Support the end of a slowly turning 8 mm stainless shaft in a pool robot's plastic side cover, and keep the toothed belt beside it on its pulley.

Measured from the mouth of the cover's socket:
- The socket is 14 mm in diameter and 7.5 mm deep, in a boss 19 mm across.
- The shaft ends between 6.5 and 7.2 mm inside the socket.
- In front of the mouth, the pulley's end face is at least 2.3 mm away and the belt's edge 2.7 mm. The belt's outer ribs run at 28.5 mm radius.

The shaft turns at 46 rpm in pool water, without grease. At the motor's peak of 6 N·m, on a pitch radius of 23.9 mm, the belt pulls with about 250 N. The same part carries the rollers' shafts, where both strands of the belt pull the same way: up to 500 N if the second roller takes all the drive. The part must stay in its socket when the shaft is drawn out. 36,000 are needed a year.

Acetal runs on wet stainless steel without grease and hardly swells, so it can keep a small clearance. At 36,000 a year it is injection moulded.

The bore is 8.24 mm and flares at the mouth to lead the shaft in. About 6.5 mm of it carries the shaft: 500 / (8 × 6.5) = 9.6 MPa at peak, at a sliding speed of only 0.02 m/s. Acetal yields only at about 60 MPa, so the peak doesn't crush it. Wear and heat go by pressure times speed: at the motor's rated 3.5 N·m the pressure is 9.6 × 3.5 / 6 = 5.6 MPa, and 5.6 × 0.02 = 0.11 MPa·m/s is about what acetal bears for long when dry. Here the water cools it.

The outside is 14.08 mm, a light press fit in the 14 mm socket. It goes 7 mm deep and leaves 0.5 mm at the bottom, so the flange always seats on the boss.

That flange does the second job. At 57 mm diameter it reaches the tops of the belt's ribs, and at 2 mm thick it stands 0.7 mm from the belt and at least 0.3 mm from the pulley. Its front edge is bevelled where a wandering belt would touch it.

The part in CadQuery (millimetres):

```python
"""Bush. Its wide flange keeps the belt on the pulley. z = 0 is the flange's front face, and z points into the socket, whose mouth lies at z = 2."""

import cadquery as cq

WIDTH = 846
BODY_X = WIDTH / 4  # the robot has two bodies side by side; from the middle of one to its side cover's outer face
WALL = 3
AXLE_D = 8
BUSH_X = 199
BUSH_D = 14
BUSH_FLANGE_D = 57

end = BODY_X - WALL - BUSH_X - 0.5
bush = (
    cq.Workplane("XZ")
    .polyline([
        (AXLE_D / 2 + 1.1, 0),
        (BUSH_FLANGE_D / 2 - 3, 0),
        (BUSH_FLANGE_D / 2, 0.6),
        (BUSH_FLANGE_D / 2, 2),
        (BUSH_D / 2 + 0.04, 2),
        (BUSH_D / 2 + 0.04, end - 0.6),
        (BUSH_D / 2 - 0.4, end),
        (AXLE_D / 2 + 0.12, end),
        (AXLE_D / 2 + 0.12, 1),
    ])
    .close()
    .revolve(360, (0, 0, 0), (0, 1, 0))
)

result = bush
```
